Needed: 3,000 caps a year to close the front of a motor's bearing housing and hold the bearing's outer ring in place. Depths count from the shield's seat, positive into the motor.
- Shield: seat 156 mm across; bore 100 mm; three M5 threads on a 120 mm circle at 30°, 150° and 270°.
- Bearing: outer ring 100 mm across, front face 5 mm deep, back against a shoulder in the bore; it pushes forward with a steady 400 N and must have no play.
- A circlip, 65 mm across its ears and 2 mm thick, turns in front of the inner ring.
- Shaft: 54.8 mm across, up to 6,000 rpm.
- The machine's face lies 11 mm in front of the seat; nothing may reach it.
- Dust and water jets must stay out (IP65); the hub passes 100 °C.

A round piece with close diameters is turned in one go from hollow bar. S235 is strong enough for 400 N, and zinc plating guards the face that gets wet.

The spigot reaches 5.4 mm past the flange while the bearing lies 5 mm deep. The flange thus stands 0.4 mm off its seat, and the three screws clamp the ring instead of the shield. Since the flange doesn't seal there, an O-ring sits in a 1.5 mm deep groove in the spigot.

At 6,000 rpm the shaft's surface moves at 17 m/s, which would wear a rubbing lip quickly. The bore is 55.2 mm instead, leaving 0.2 mm all round, with two grooves 1.5 mm wide and 2 mm deep for grease. Whether this gap reaches IP65 has to be tested.

Inside, a recess 91 mm across and 3.5 mm deep clears the circlip. Countersunk screws keep the front flat.

The part in CadQuery (millimetres):

```python
"""Bearing cap. z = 0 is its front face, 5 mm in front of the shield's seat, and z runs into the motor.

FRONT_BEARING_X and CAP_X count from the machine's face.
"""

import math
import cadquery as cq

CLEAR = {3: 3.4, 4: 4.5, 5: 5.5, 6: 6.6, 8: 9.0}
SINK = {4: 9.2, 5: 11.4}        # for ISO 10642 heads
RING_GROOVE_W = 2.65
RING_GROOVE_DEPTH = 1.5
SPIGOT_R, SPIGOT_L, SPIGOT_FIT = 111, 10, 0.07          # defaults of shield_spigot; the cap has its own values
SPIGOT_GROOVE = 4               # from the shoulder
FRONT_BEARING, FRONT_BEARING_X = (55, 100, 21), 16
FRONT_SHOULDER_R = 45.5
CAP_R, CAP_X, CAP_T, CAP_BORE_R = 72, 6, 4.6, 27.6              # it stands 0.4 off its seat, so it clamps the bearing
GREASE_GROOVES, GREASE_GROOVE_W, GREASE_GROOVE_DEPTH = (1.2, 3.8), 1.5, 2      # packed with grease, they seal the gap round the shaft
CAP_GROOVE = 1.7                # for its O-ring, from the shoulder
CAP_SCREW_R, CAP_SCREW_AT = 60, (30, 150, 270)


def polar(r, degrees):
    return r * math.cos(math.radians(degrees)), r * math.sin(math.radians(degrees))


def shield_spigot(shoulder, way, bore=SPIGOT_R, length=SPIGOT_L, groove=SPIGOT_GROOVE, fit=SPIGOT_FIT, lead=1):
    """A spigot with its O-ring groove and lead-in, from the shoulder to the tip."""
    r, root = bore + fit / 2, bore - RING_GROOVE_DEPTH
    steps = [(r, 0), (r, groove), (root, groove), (root, groove + RING_GROOVE_W), (r, groove + RING_GROOVE_W), (r, length - lead), (r - lead, length)]
    return [(radius, shoulder + way * z) for radius, z in steps]


CAP_L = FRONT_BEARING_X - CAP_X
CAP_SPIGOT = shield_spigot(CAP_T, 1, FRONT_BEARING[1] / 2, CAP_L - CAP_T, CAP_GROOVE, fit=-0.1, lead=0.5)
CAP_OUTSIDE = [*CAP_SPIGOT[::-1], (CAP_R, CAP_T), (CAP_R, 0.8), (CAP_R - 0.8, 0)]
CAP_INSIDE = [(FRONT_SHOULDER_R, CAP_L), (FRONT_SHOULDER_R, CAP_L - 3.5), (CAP_BORE_R, CAP_L - 3.5), (CAP_BORE_R, 0)]

cap = (
    cq.Workplane("XZ")
    .polyline([*CAP_OUTSIDE, *CAP_INSIDE[::-1]])
    .close()
    .revolve(360, (0, 0, 0), (0, 1, 0))
)
for z in GREASE_GROOVES:
    cap = cap.cut(
        cq.Workplane("XY", origin=(0, 0, z))
        .circle(CAP_BORE_R + GREASE_GROOVE_DEPTH)
        .extrude(GREASE_GROOVE_W)
    )

# the front face looks along -z, so its y, and with it the angles, run backwards
front = cq.Workplane(cq.Plane(origin=(0, 0, 0), xDir=(1, 0, 0), normal=(0, 0, -1)))
cap = (
    cap.copyWorkplane(front)
    .pushPoints([polar(CAP_SCREW_R, -a) for a in CAP_SCREW_AT])
    .cskHole(CLEAR[5], SINK[5], 90)
)

result = cap
```
